One of two upright sides of a tabletop printing press, this part stands on the table and holds a 6201 bearing (32 mm outside, 10 mm wide, 0.2 mm free at each end) that opens to its inner face, with an 11.8 mm shaft running on outwards. Measured from the table and the bearing's vertical centreline, the bearing axis is 30.5 mm up, M5 tie rods cross at 86 mm each side and 39.5 mm up, and two posts stand 21.5 mm each side, 6.35 mm behind the inner face, each with a 7.96 mm spigot whose shoulder rests 38 mm up above a 12 mm long M6 foot; 10.8 mm springs round the posts rest 48 mm up. The inner face also guides the edge of a bed whose underside is 46 mm up, the bearing pushes down with up to 2.7 kN while each post pulls up with 1.25 kN, a crank turns 26.7 mm outside the inner face, and 1,000 are needed a year for damp, inky classrooms.

The posts settle the thickness: 12.7 mm bar leaves 2.35 mm each side of an 8 mm seat bored into the top edge. That seat is 10 mm deep and takes the post's bending, with an M6 thread below it for the pull.

6061 aluminium resists damp and mills quickly. The bearing pocket is 32.01 mm across, so the ring slides in, and 10.4 mm deep, so it is not pinched. A further 0.5 mm relief, 26 mm across, clears the inner ring, and a 13 mm hole passes the shaft.

The top is 48 mm high, which leaves 2 mm to guide the bed's edge. Only 1.5 mm stands above the pocket, but the bearing pushes down, into 14.5 mm of solid metal. Two arches, 60 mm wide and 18 mm high, leave three feet, with the 80 mm middle one under the bearing. The plate is 240 mm long, with 36 mm radius shoulders.

CAD program (FreeCAD, mm):

```python
"""Side plate. Lies with its inner face up, on z = 0."""

import math

import FreeCAD as App
import Part
from FreeCAD import Vector

BAR = 12.7  # the plate is cut from 1/2 inch aluminium
PLATE_L, PLATE_H = 240, 48
SHOULDER_X, SHOULDER_Z, SHOULDER_R = 86, 20, 36
FOOT, ARCH_W, ARCH_H = 20, 60, 18
M4, M5, M6, M8 = 4, 5, 6, 8
PITCH = {M4: 0.7, M5: 0.8, M6: 1, M8: 1.25}
M5_CLEAR = 5.3
ROD_D = 8
POST_SEAT = 10
POST_X = 21.5
POST_TAP = 15
POST_DRILL = 19
LOWER_ROD_X = 86
LOWER_ROD_Z = 39.5
LOWER_BEARING = (12, 32, 10, 18.4)  # 6201, static rating 3.1 kN
LOWER_SEAT_D = LOWER_BEARING[1] + 0.01
END_PLAY = 0.2  # between each sliding ring and its shoulder, so that no bearing is pinched
LOWER_Z = 30.5
SHAFT_HOLE = 13
POCKET_L = LOWER_BEARING[2] + 2 * END_PLAY  # keeps the bearing behind the face that guides the bed
POCKET_RELIEF_D, POCKET_RELIEF = 26, 0.5  # clears the inner ring

half = PLATE_L / 2

shoulder_start = Vector(half, SHOULDER_Z, 0)
shoulder_end = Vector(SHOULDER_X, PLATE_H, 0)
chord = shoulder_end - shoulder_start
sagitta = SHOULDER_R - math.sqrt(SHOULDER_R**2 - (chord.Length / 2) ** 2)
outward = Vector(chord.y, -chord.x, 0)
outward.normalize()
shoulder_mid = (shoulder_start + shoulder_end) * 0.5 + outward * sagitta

points = [
    Vector(-half, 0, 0),
    Vector(-half + FOOT, 0, 0),
    Vector(-half + FOOT + ARCH_W, 0, 0),
    Vector(half - FOOT - ARCH_W, 0, 0),
    Vector(half - FOOT, 0, 0),
    Vector(half, 0, 0),
    shoulder_start,
    shoulder_end,
    Vector(-SHOULDER_X, PLATE_H, 0),
    Vector(-half, SHOULDER_Z, 0),
]
outline = [
    Part.LineSegment(points[0], points[1]),
    Part.Arc(points[1], Vector(-half + FOOT + ARCH_W / 2, ARCH_H, 0), points[2]),
    Part.LineSegment(points[2], points[3]),
    Part.Arc(points[3], Vector(half - FOOT - ARCH_W / 2, ARCH_H, 0), points[4]),
    Part.LineSegment(points[4], points[5]),
    Part.LineSegment(points[5], points[6]),
    Part.Arc(points[6], shoulder_mid, points[7]),
    Part.LineSegment(points[7], points[8]),
    Part.Arc(points[8], Vector(-shoulder_mid.x, shoulder_mid.y, 0), points[9]),
    Part.LineSegment(points[9], points[0]),
]
wire = Part.Wire([curve.toShape() for curve in outline])
plate = Part.Face(wire).extrude(Vector(0, 0, -BAR))

down = Vector(0, 0, -1)
shaft = Vector(0, LOWER_Z, 0)
holes = [
    Part.makeCylinder(SHAFT_HOLE / 2, BAR, shaft, down),
    Part.makeCylinder(LOWER_SEAT_D / 2, POCKET_L, shaft, down),
    Part.makeCylinder(POCKET_RELIEF_D / 2, POCKET_L + POCKET_RELIEF, shaft, down),
]
for x in (-LOWER_ROD_X, LOWER_ROD_X):
    holes.append(Part.makeCylinder(M5_CLEAR / 2, BAR, Vector(x, LOWER_ROD_Z, 0), down))

for x in (-POST_X, POST_X):
    post = Vector(x, PLATE_H, -BAR / 2)
    for diameter, depth in (
        (ROD_D, POST_SEAT),
        (M6, POST_SEAT + POST_TAP),
        (M6 - PITCH[M6], POST_SEAT + POST_DRILL),
    ):
        holes.append(Part.makeCylinder(diameter / 2, depth, post, Vector(0, -1, 0)))

for hole in holes:
    plate = plate.cut(hole)

result = plate
Part.show(result)
```
